- Left outer cover of a benchtop analyzer, removable for service without screws in its visible face.
- Datum: x from the machine's middle (left negative), y rearward from the corner post's front, z from the bench. Outer face at x −160.
- The post ends at y 12. The top rail's lower edge rises at 26° from z 307 at y 0 to z 385 at y 160, then runs level.
- Base underside at z 22, with 4 mm pins pointing down at x −143, y 70, 250 and 430.
- The rail has hooks for 6 mm headed studs at (y 42, z 308) and (y 295, z 369); they engage over 10 mm of forward travel.
- Rear panel's outer face at y 478. M4 threads at x −143: at z 365 in the panel, and at z 201 in the gantry frame's end at y 476, behind a clearance hole in the panel.
- About 1.4 L/s of air enters high at the front; no opening over 5 mm.
- Indoor use, wiped down. 100 a year.

The panel has to go on sideways, slide 10 mm forward and be held from behind. One sheet of 2 mm DC01 does this: laser-cut, with two flanges bent inwards, one under the base and one behind the rear panel.

The lower flange has three bayonet slots, open at its inner edge. The pins enter there and then run along slots 4.4 mm wide. The rear flange takes the two M4 screws. The studs are welded to the plain inner face, so nothing shows outside.

The air passes 140 holes of 4 mm, together 1,760 mm², at about 0.8 m/s. Each row is set back 11.25 mm for a rise of 5.5 mm, so the field's ends follow the 26° slope. The narrowest web between holes is 2.7 mm, more than the sheet's thickness.

A 1 mm seam is left to post and rail. The outer cut edges are broken by 0.2 mm before powder coating.

CAD program (CadQuery, mm):

```python
"""Side left."""

import math
import cadquery as cq

UP = (0, 0, 1)
RIGHT = (1, 0, 0)
FRONT = (0, -1, 0)
HALF, DEPTH, HEIGHT = 160, 480, 410
SKIRT = 20
SEAM = 1
KNEE, KNEE_R, SLOPE = 160, 30, 26
BAND = 25
TRIM = 12
VENT_D, VENT_START, VENT_PITCH, VENT_RISE, VENT_COUNT = 4, (59, 320), 7.5, 5.5, (14, 10)
SHEET = 2
BEND_R = 2
FLANGE = 28
EDGE_BREAK = 0.2
BEND_OUT = SHEET + BEND_R
BACK = DEPTH - 2 * SHEET
PANEL_SLIDE = 10
PANEL_PINS = (70, 250, 430)
PLATE = 12
BASE_LOW = SKIRT + SHEET
BASE_TOP = BASE_LOW + PLATE
LEG_L = 85
DECK_LOW = BASE_TOP + LEG_L
DECK = DECK_LOW + PLATE
FRAME_X = 143
CLEARANCE = {2: 2.4, 2.5: 2.9, 3: 3.4, 4: 4.5, 5: 5.5, 6: 6.6}


def roof(y):
    """Height of the housing's top at y."""
    return HEIGHT - max(KNEE - y, 0) * math.tan(math.radians(SLOPE))


def flange(corner, web, leg, height, length, thick=SHEET, radius=BEND_R):
    """A square bend and its flange. web and leg point away from the outside corner; it runs on along web x leg."""
    out = thick + radius
    outer_mid = out - out * math.sqrt(0.5)
    inner_mid = out - radius * math.sqrt(0.5)
    return (
        cq.Workplane(cq.Plane(corner, web, cq.Vector(web).cross(cq.Vector(leg))))
        .moveTo(out, 0)
        .threePointArc((outer_mid, outer_mid), (0, out))
        .lineTo(0, height)
        .lineTo(thick, height)
        .lineTo(thick, out)
        .threePointArc((inner_mid, inner_mid), (out, thick))
        .close()
        .extrude(length)
    )


def vents():
    """Staggered rows whose ends follow the slope."""
    return [(VENT_START[0] + VENT_PITCH * (k + 1.5 * row), VENT_START[1] + VENT_RISE * row) for row in range(VENT_COUNT[1]) for k in range(VENT_COUNT[0])]


def bayonet_slot(y, r=2.2):
    """The cutter for one pin's slot, open to the flange's free edge."""
    mouth = FRAME_X - (HALF - FLANGE - 5)
    return (
        cq.Workplane("XY", origin=(-FRAME_X, y - PANEL_SLIDE, SKIRT))
        .moveTo(mouth, -3.5)
        .lineTo(0, -3.5)
        .tangentArcPoint((-r, r - 3.5), relative=False)
        .lineTo(-r, PANEL_SLIDE + 0.5)
        .tangentArcPoint((r, PANEL_SLIDE + 0.5), relative=False)
        .lineTo(r, 3.5)
        .lineTo(mouth, 3.5)
        .close()
        .extrude(SHEET)
    )


def break_edges(cover, low):
    """Breaks the cut edges on a sheet cover's outside: those of its main face, its bends and its flanges."""

    def is_cut(edge):
        c = edge.Center()
        on_fold = abs(c.x + HALF - BEND_OUT) < 0.01 or abs(c.y - BACK) < 0.01 or abs(c.z - low) < 0.01
        return not on_fold

    flat = cover.faces("<X or <Z or >Y").edges().filter(is_cut).vals()
    bend_ends = cover.edges("%CIRCLE").filter(lambda e: abs(e.radius() - BEND_OUT) < 0.01).vals()
    return cover.newObject(flat + bend_ends).chamfer(EDGE_BREAK)


def make_side_left():
    front, top, low = TRIM + SEAM, HEIGHT - BAND - SEAM, SKIRT + BEND_OUT
    front_top = roof(front) - BAND - SEAM
    middle = -HALF + SHEET / 2
    panel = (
        cq.Workplane("YZ", origin=(-HALF, 0, 0))
        .polyline([(front, low), (BACK - 1, low), (BACK - 1, low + 1), (BACK, low + 1), (BACK, top), (KNEE, top), (front, front_top)])
        .close()
        .pushPoints(vents())
        .circle(VENT_D / 2)
        .extrude(SHEET)
    )
    panel = panel.edges(cq.selectors.NearestToPointSelector((middle, KNEE, top))).fillet(KNEE_R)
    panel = panel.edges(cq.selectors.NearestToPointSelector((middle, front, front_top))).fillet(3)

    # flanges under the base and behind the rear panel
    panel = panel.union(flange((-HALF, front, SKIRT), UP, RIGHT, FLANGE, BACK - 1 - front))
    panel = panel.union(flange((-HALF, DEPTH, low + 1), FRONT, RIGHT, FLANGE, top - low - 1))

    # bayonet slots for the base's pins
    for y in PANEL_PINS:
        panel = panel.cut(bayonet_slot(y))

    panel = break_edges(panel, low)

    # clearance holes for the rear and top screws
    screws = (
        cq.Workplane("XZ", origin=(0, DEPTH, 0))
        .pushPoints([(-FRAME_X, DECK + 70), (-FRAME_X, 365)])
        .circle(CLEARANCE[4] / 2)
        .extrude(SHEET)
    )
    return panel.cut(screws)


result = make_side_left()
```
